- The bottom plate of a vibrating parts feeder, lying flat on a machine's floor.
- Datum: the plate's centre, x across, y along, in mm.
- Machine: M6 bolts come up from below at (±60, ±60); nuts can't be reached once the feeder is built.
- On top: two cross beams, 158 by 70, centred at y = ±160, each under two shaker coils. M4 countersunk screws come up at (±58, ±177) through plate and beam into the coils.
- Around: the housing's walls leave 158 by 392. The side walls are fixed to the beams, the end walls to the side walls, and none to this plate.
- Load: 9 kg resting, and 144 N up and down from the coils.
- Yearly number: 3,000.

The plate has to give the M6 bolts their threads, since no nut can be reached. At 6 mm it offers one diameter of thread, and each bolt sees only 144 / 4 = 36 N from the shaking.

Aluminium 6061 makes it 1.0 kg, where steel would be 2.9. The outline suits a laser, and the holes are drilled in a jig.

It measures 157.4 by 391.4 mm, 0.3 mm clear of each wall, so the walls can be pulled tight without touching it. The corners are rounded by 2 mm.

The four coil screws are countersunk from below. Their heads take 2.5 of the 6 mm and lie flush, so the plate sits flat on the machine. Paint finishes it.

The part in OpenSCAD (millimetres):

```openscad
// Feeder floor.

$fn = 96;

M4_CLEAR = 4.5;
M4_SUNK_HEAD = 8.96;  // head diameter

FOOT_PITCH = 120;
FEEDER_W = 174;
FEEDER_L = 398;
SIDE_T = 8;
END_T = 3;
FLOOR_T = 6;
COIL_X = 58;
COIL_Y = 177;
INSIDE_W = FEEDER_W - 2 * SIDE_T;
INSIDE_L = FEEDER_L - 2 * END_T;

eps = 0.01;

module corners(x, y) {
    for (sx = [1, -1], sy = [1, -1])
        translate([sx * x, sy * y, 0]) children();
}

module oblong(x, y, r) {
    offset(r = r) square([x - 2 * r, y - 2 * r], center = true);
}

// A through hole from the underside.
module hole(d, depth) {
    translate([0, 0, -eps]) cylinder(d = d, h = depth + 2 * eps);
}

// A through hole with a 90 degree countersink in the underside.
module sunk(d, head, depth) {
    hole(d, depth);
    translate([0, 0, -eps])
        cylinder(r1 = head / 2 + eps, r2 = d / 2, h = (head - d) / 2 + eps);
}

module feeder_floor_blank() {
    oblong(INSIDE_W - 0.6, INSIDE_L - 0.6, 2);
}

difference() {
    linear_extrude(FLOOR_T) feeder_floor_blank();

    // coil screws
    corners(COIL_X, COIL_Y) sunk(M4_CLEAR, M4_SUNK_HEAD, FLOOR_T);

    // M6 mounting bolts
    corners(FOOT_PITCH / 2, FOOT_PITCH / 2) hole(6, FLOOR_T);
}
```
